Needed: the underside of a toy robot's foot, to close an ABS shell that is open below. 100,000 a year. Datum: x from the foot's mid-plane, y rearward from the leg's centre line, which is 6 mm behind the middle of the foot's length, z from the floor.

- The shell's inner side walls stand at x ±23. Its lower edge is at z 17 at toe and heel.
- A tongue of the shell, 12.2 mm wide, comes down at the toe. Its foot, at y −54.7 to −51.6 and z 3.7 to 5.4, must hold the front of this piece.
- Two wheels, 18 mm across and 14 mm wide over their hubs, turn about y −35 and 32.5 at z 9 and must reach the floor.
- Their axle tubes, 4.4 mm across, run outward from x ±7.25, widen to 4.7 mm at the side walls and are already in place when this piece is fitted.
- Toward the heel the lower edge of the shell's sides climbs from about z 5 at y 29 to z 17 at y 40. Where the rear tubes hang below that edge, they stop at x ±21.3, inside this piece's side walls.
- It must clear a hard floor by 2 mm or more.

The tongue's foot points along the sole, so the sole can't simply be pushed up. It goes on 1.3 mm too far forward, then slides back over the tongue, and cement holds it there. ABS bonds to the ABS shell, and injection moulding gives the tray in one straight pull.

The tray is 45.8 mm wide at its rim, 0.1 mm clear of the shell on each side, with 1.3 mm walls. A notch 12.8 mm wide takes the tongue.

The slide sets the other openings. Each wheel window is 15.6 mm wide and extends 1.6 mm further behind the wheel than in front. The side walls are notched from the rim down to z 6.3, so they pass the axle tubes, and the notches leave room for the same 1.3 mm of slide.

The floor of the tray lies at z 3.5, and two small toe pads reach z 2.5, which keeps 2.5 mm of clearance.

The part in build123d (millimetres):

```python
"""Sole."""

import functools
from build123d import *

X, Y, Z = "XYZ"
SIDES = (1, -1)  # east (+x, the robot's own left) and west
DRAFT = 0.6  # degrees, on the tray's sides and the tongue's notch
RIM_Z = 17
SOLE_HALF, SOLE_Z, NOSE_HALF, TONGUE_HALF = 22.9, 3.5, 10.5, 6.1
SOLE_SHIFT = 1.3  # the sole goes on this far forward and slides back over the tongue
WHEEL_D = 18
HUB_HALF = 7
WHEEL_Y = (-35, 32.5)  # axes of the front and rear wheels


def polygon(corners, inset=0):
    """Corners are (u, v) or (u, v, radius); inset moves the whole outline inward."""
    area = sum(a[0] * b[1] - a[1] * b[0] for a, b in zip(corners, [*corners[1:], corners[0]]))
    corners = list(corners if area > 0 else corners[::-1])
    points = []
    for a, b, c in zip([corners[-1], *corners], corners, [*corners[1:], corners[0]]):
        n, m = (Vector(p[1] - q[1], q[0] - p[0]).normalized() for p, q in ((a, b), (b, c)))
        points.append(Vector(b[:2]) + (n + m) * (inset / (1 + n.dot(m))))
    with BuildSketch() as sketch:
        Polygon(*points, align=None)
        for corner, point in zip(corners, points):
            if len(corner) > 2 and corner[2] > 1.9 * inset:
                fillet(sketch.vertices().sort_by_distance(point)[0], corner[2] - inset)
    return sketch.face()


def rectangle(u0, u1, v0, v1, r=0, inset=0):
    return polygon([(u, v, r) if r else (u, v) for u, v in ((u0, v0), (u1, v0), (u1, v1), (u0, v1))], inset)


def centred(at, w, h, r=0):
    return rectangle(at[0] - w / 2, at[0] + w / 2, at[1] - h / 2, at[1] + h / 2, r)


def plane(axis, at):
    """Sketch plane square to an axis: (y, z) on X, (x, z) on Y, (x, y) on Z."""
    return {X: Plane.YZ.offset(at), Y: Plane.XZ.offset(-at), Z: Plane.XY.offset(at)}[axis]


def along(axis, length):
    return Vector([length * (axis == a) for a in (X, Y, Z)])


def prism(sketch, axis, start, end, taper=0):
    """The sketch extruded from start to end, narrowing by the taper."""
    way = along(axis, end - start)
    solid = Solid.extrude(plane(axis, start) * sketch, way)
    walls = [f for f in solid.faces() if abs(f.normal_at().dot(way.normalized())) < 0.5]
    return solid.draft(walls, Plane(along(axis, start), z_dir=way), taper) if taper else solid


def cut(*tools):
    add(list(tools), mode=Mode.SUBTRACT)


def keep(tool):
    add(tool, mode=Mode.INTERSECT)


@functools.cache
def sole_body(inset=0):
    with BuildPart() as body:
        add(prism(rectangle(-SOLE_HALF, SOLE_HALF, -70, 60, inset=inset), Z, RIM_Z, SOLE_Z + inset, DRAFT))
        keep(prism(polygon([(-54.6, RIM_Z), (-50, SOLE_Z), (35, SOLE_Z), (42.6, RIM_Z), (42.6, 30), (-54.6, 30)], inset), X, -30, 30))
        add(prism(rectangle(-NOSE_HALF, NOSE_HALF, -55.9, -40, inset=inset), Z, RIM_Z, SOLE_Z + inset, 4.5))
    return body.part


def sole_notch():
    return prism(rectangle(-TONGUE_HALF - 0.3, TONGUE_HALF + 0.3, -60, -49.4), Z, 0, 5.5, DRAFT)


def axle_notches():
    """The rear one slopes with the lower edge of the shell's side."""
    return [prism(polygon([(y - 2.7, 6.3), (y + knee + SOLE_SHIFT, 6.3), (y + reach + SOLE_SHIFT, 10.3), (y + reach + 0.2 + SOLE_SHIFT, RIM_Z + 1), (y - 3, RIM_Z + 1)]), X, -30, 30)
            for y, knee, reach in zip(WHEEL_Y, (2.7, -1.6), (2.8, 2.1))]


with BuildPart() as sole:
    add(sole_body())
    add([prism(centred((s * (TONGUE_HALF + 1.8), -51.5), 2.8, 6.2), Z, SOLE_Z + 0.5, SOLE_Z - 1, 8) for s in SIDES])
    cut(sole_body(1.3), sole_notch())
    # Windows for the wheels and notches for the axle tubes
    cut(*[prism(rectangle(-HUB_HALF - 0.8, HUB_HALF + 0.8, y - WHEEL_D / 2, y + WHEEL_D / 2 + 0.3 + SOLE_SHIFT, 1), Z, SOLE_Z - 1, RIM_Z) for y in WHEEL_Y])
    cut(*axle_notches())

result = sole.part
```
